- Two of these form the hipped roof of a rectangular candle lantern: 2,000 a year.
- Datum: the ground and the lantern's vertical centre line.
- Below: four posts, 388 x 158 mm over their outer faces, and wall rails whose flanges slope at 53 degrees. The eave is 303 mm up and overhangs the posts by at least 5 mm.
- Above: a chimney with walls 276 x 46 mm outside. Its foot laps 5 mm down the roof all round, starting about 386 mm up. At least 260 x 40 mm stays open for hot gas.
- Load: the lantern hangs from the chimney. 90 N passes through the whole roof into rails and posts.
- Temperature up to 100 °C.

Made in one piece, the roof would close into a ring on the press brake; as four faces it would need four welded hips. Splitting it at two opposite corners gives two identical halves, each a long face and an end face with one fold at the hip between them.

The eave measures 399 x 169 mm on the underside, 5.5 mm beyond the posts. With every face at 53 degrees and a rise of 83 mm, the opening at the top is 274 x 44 mm. Sheet therefore reaches up to the chimney's walls, and its foot has something to land on all round.

I laser cut 0.6 mm DC01 and fold the hip by about 69 degrees with a 0.8 mm inside radius. The other two hips are tacked on a fixture. The top corners are the thinnest place in the lifting path and count on the chimney's foot to hold them, so they need a load test.

The part in FreeCAD (millimetres):

```python
"""Roof half. One long face and one end face, folded at the hip between them.

The origin is on the lantern's centre line, level with the eave's underside, 303 mm above the ground.
"""

import math

import FreeCAD as App
import Part
from FreeCAD import Vector

T, R = 0.61, 0.8                            # sheet thickness and inside bend radius
LENGTH = 388                                # over the posts
DEPTH = 158
OVERHANG = 5.5
ROOF_RISE = 83
SLOPE = 53
ROOF_L, ROOF_D = LENGTH + 2 * OVERHANG, DEPTH + 2 * OVERHANG

slope = math.radians(SLOPE)
inset = ROOF_RISE / math.tan(slope)
x, y = ROOF_L / 2, ROOF_D / 2
hip = Vector(-inset, inset, ROOF_RISE)

# outward normals of the long face and the end face
long_normal = Vector(0, -math.sin(slope), math.cos(slope))
end_normal = Vector(math.sin(slope), 0, math.cos(slope))
bend_angle = math.degrees(long_normal.getAngle(end_normal))

# the bend's axis runs parallel to the hip, through this point at eave level
centre = Vector(x - R / math.sin(slope), -y + R / math.sin(slope), 0)


def bend_normal(t):
    """Normal of the bend, from the long face at t = 0 to the end face at t = 1."""
    return App.Rotation(hip, t * bend_angle).multVec(long_normal)


def eave_point(normal, radius):
    """Point on the bend's lower end, which is square to the sheet and level along the inside."""
    return centre + normal * radius - hip * (R * normal.z / ROOF_RISE)


def sheet(points, normal):
    """Flat piece of sheet, with its underside on the given points."""
    return Part.Face(Part.makePolygon(points + points[:1])).extrude(normal * T)


long_start = eave_point(long_normal, R)
long_face = sheet(
    [Vector(-x, -y, 0), long_start, long_start + hip, Vector(-x + inset, -y + inset, ROOF_RISE)],
    long_normal,
)
end_start = eave_point(end_normal, R)
end_face = sheet(
    [end_start, Vector(x, y, 0), Vector(x - inset, y - inset, ROOF_RISE), end_start + hip],
    end_normal,
)

# bend, overlong at both ends
base = centre - hip * 0.05
inner = [base + bend_normal(t) * R for t in (0, 0.5, 1)]
outer = [base + bend_normal(t) * (R + T) for t in (0, 0.5, 1)]
section = Part.Wire([
    Part.Arc(*inner).toShape(),
    Part.makeLine(inner[2], outer[2]),
    Part.Arc(*reversed(outer)).toShape(),
    Part.makeLine(outer[0], inner[0]),
])
bend = Part.Face(section).extrude(hip * 1.1)

# trim it to length, with the ends square to the sheet
steps = [i / 10 for i in range(-2, 13)]
edges = []
for radius in (R / 2, R + 2 * T):
    curve = Part.BSplineCurve()
    curve.interpolate(
        Points=[eave_point(bend_normal(t), radius) for t in steps],
        Parameters=steps,
    )
    edges.append(curve.toShape())
bend = bend.common(Part.makeRuledSurface(*edges).extrude(hip))

roof = long_face.multiFuse([bend, end_face]).removeSplitter()

result = roof
Part.show(result)
```
